A drone's camera plate hangs from a fixed plate on four hollow rubber dampers. If the rubber tears, the camera must not fall. One catcher goes through each damper.

Heights count down from the damper's top face:

- The damper's bore is 3.6 mm for the first 3 mm and 4.6 mm below.
- Fixed plate: a 14 mm seat with its floor at 2, then a 10 mm hole to 4.
- Camera plate: from 13 to 16, also with a 10 mm hole. The damper ends at 18.
- The damper's end needs about 3 mm of free travel downward.
- A washer of 12 × 4.3 × 1 mm is to catch the camera plate; it goes on from below.
- The hull is 4 mm above the damper's top.
- Worst load: 88 N on one catcher, a 3 kg camera at three times its weight.
- 2,400 a year, four per aircraft.

A headed pin with a washer near its tip does the job, and it must stay light. It is turned from 6061 bar.

The 13 mm head is wider than the fixed plate's 10 mm hole but drops into the 14 mm seat, so even without rubber it lands on metal. It is 1.5 mm thick, which leaves 2.5 mm under the hull. The 4 mm shank runs free in the damper and is gripped by the 3.6 mm neck, so it does not rattle.

Two grooves, 3.2 mm across and 0.65 mm wide, begin 21.3 and 23 mm below the head. They take standard clips with the washer between them. The upper clip then lies 3.3 mm below the damper's end, just over the travel asked for. Clips need no thread and cannot unscrew.

At a groove 88 N on 8 mm² is 11 MPa. The tip is chamfered to pass the tight neck.

The part in FreeCAD (millimetres):

```python
"""Safety pin."""

import FreeCAD as App
import Part
from FreeCAD import Vector

LEAD_IN = 0.4
SAFETY_HEAD, SAFETY_D, SAFETY_L = (13, 1.5), 4, 25
SAFETY_GROOVE, SAFETY_CLIPS = (3.2, 0.65), (21.3, 23)  # two clips hold the washer that catches a falling payload

groove_d, groove_w = SAFETY_GROOVE
pin = Part.makeCylinder(SAFETY_D / 2, SAFETY_L)
pin = pin.makeChamfer(LEAD_IN, [e for e in pin.Edges if e.CenterOfMass.z > SAFETY_L - 0.01])
head = Part.makeCylinder(SAFETY_HEAD[0] / 2, SAFETY_HEAD[1], Vector(0, 0, -SAFETY_HEAD[1]))
pin = pin.fuse(head).removeSplitter()
for z in SAFETY_CLIPS:
    ring = Part.makeCylinder(SAFETY_D, groove_w, Vector(0, 0, z))
    core = Part.makeCylinder(groove_d / 2, groove_w, Vector(0, 0, z))
    pin = pin.cut(ring.cut(core))  # for a DIN 6799 clip

result = pin
Part.show(result)
```
